- Job: carries a benchtop rotator. It holds an idler bearing at one end and a drive unit at the other, in line.
- Datum: the wall face that the idler's flange sits on, at floor level, mid-width. x runs toward the drive, z up.
- Idler: axis at z = 83 mm. Pilot 16.4 mm across and 1.8 mm long, clamped between 20 mm faces.
- Drive bracket on the floor: four M4 screws from below at x = 305.2 and 323.2, y = ±14.
- Drive housing: covers x = 285 to 383 and is 87 mm wide. Three 2.9 mm screws from below at x = 299, y = ±30 and x = 364, y = 0. It must be free to settle along x against the bracket.
- Plates sweep an 80 mm radius about the axis.
- Loads: 9 N down at each end; 27 N along x on the idler when the plate holder is released.
- Six bought rubber feet, 12 mm across and 8 mm high, on M3 screws from below.
- Wiped with ethanol; lifted by hand.
- 1,000 a year.

The idler and drive must stay in line, so stiffness counts more than strength. One piece of 2 mm steel is laser-cut and bent into an L, with 8 mm folded edges along the floor and up the 122 mm wall. Under 27 N at 83 mm the wall bends about 0.05 mm; without the edges it would be 0.4 mm.

One 2 mm inside radius serves every bend. The folded edges stop where the corner bend begins, so that it can be made, and the openings left there are closed by two steel corner fillers, 10 x 10 x 4 mm, welded in and ground flush.

The floor is 90 mm wide for the 87 mm housing. The edges reach 8 mm below its top and the feet hold them 2 mm off the bench. Bracket holes are 4.5 mm. The housing screws get 5.5 x 3.4 mm slots along x, so the housing can settle before they are tightened. The idler hole is 16.6 mm. Exposed cut edges are broken by 0.3 mm for the hands that lift it.

The part in build123d (millimetres):

```python
"""Base. The floor's top is at z = 0, and the wall face that is the brief's datum is at x = -188. BASE_TOP and AXIS_Z are heights above the bench."""

from build123d import *

BASE_L, BASE_W, BASE_T, BASE_R, EDGE_H = 392, 90, 2, 2, 8
BASE_TOP = 10
UPRIGHT_H = 122
EDGE_BREAK = 0.3  # on the cut edges that a hand meets
UPRIGHT_X = -BASE_L / 2 + EDGE_H
AXIS_Z = BASE_TOP + 83
FEET = [(x, y) for x in (-177, 3, 183) for y in (-35, 35)]
BASE_SLOT, IDLER_HOLE = (5.5, 3.4), 16.6  # the slots let the housing settle against the motor bracket
M4_CLEAR = 4.5
UNIT_X = 146
TRAY_SCREWS = [(-35, -30), (-35, 30), (30, 0)]
BRACKET_X = UNIT_X - 44.8  # the drive bracket's upright face, which the housing settles against
BRACKET_FOOT = 40
BRACKET_HOLES = [(x, y) for x in (16, BRACKET_FOOT - 6) for y in (-14, 14)]


def strip(start, heading, rows, t):
    """Section of bent sheet: its middle line leaves start along heading, by rows of (straight, angle, inside radius)."""
    with BuildSketch() as section:
        with BuildLine():
            ends = []
            for side in (-t / 2, t / 2):
                way = Vector(1, 0).rotate(Axis.Z, heading)
                first = at = Vector(start) + way.rotate(Axis.Z, 90) * side
                for straight, angle, radius in rows:
                    if straight:
                        at = Line(at, at + way * straight) @ 1
                    if angle:
                        at = JernArc(at, way, radius + t / 2 - (side if angle > 0 else -side), angle) @ 1
                        way = way.rotate(Axis.Z, angle)
                ends.append((first, at))
            for pair in zip(*ends):
                Line(*pair)
        make_face()
    return section.face()


bend = BASE_R + BASE_T
edge, web = EDGE_H - bend, BASE_W - 2 * bend
channel = strip(((BASE_T - BASE_W) / 2, -EDGE_H), 90, [(edge, -90, BASE_R), (web, -90, BASE_R), (edge, 0, 0)], BASE_T)
with BuildPart() as base:
    extrude(Plane.YZ.offset(UPRIGHT_X + BASE_R) * channel, BASE_L - EDGE_H - BASE_R, dir=(1, 0, 0))
    extrude(Pos(UPRIGHT_X, 0, BASE_R) * Rot(0, 0, -90) * channel, UPRIGHT_H - BASE_R, dir=(0, 0, 1))
    extrude(Plane.XZ * strip((UPRIGHT_X - BASE_T / 2, BASE_R), -90, [(0, 90, BASE_R)], BASE_T), web / 2, both=True)
    along, up = base.faces().group_by(Axis.X), base.faces().group_by(Axis.Z)
    seams = [e for f in along[0] for e in f.edges().sort_by(Axis.Z)[:1]] + [e for f in up[0] for e in f.edges().sort_by(Axis.X)[:1]]  # welded to the fillers
    chamfer({e for f in along[0] + along[-1] + up[0] + up[-1] for e in f.edges() if e not in seams}, EDGE_BREAK)
    with Locations(FEET):
        Hole(3 / 2)
    with Locations((BRACKET_X, 0)), Locations(BRACKET_HOLES):
        Hole(M4_CLEAR / 2)
    with BuildSketch(), Locations((UNIT_X, 0)), Locations(TRAY_SCREWS):
        SlotOverall(*BASE_SLOT)
    extrude(amount=-BASE_T, mode=Mode.SUBTRACT)
    with Locations(Plane.YZ.offset(UPRIGHT_X)), Locations((0, AXIS_Z - BASE_TOP)):
        Hole(IDLER_HOLE / 2)

result = base.part
```
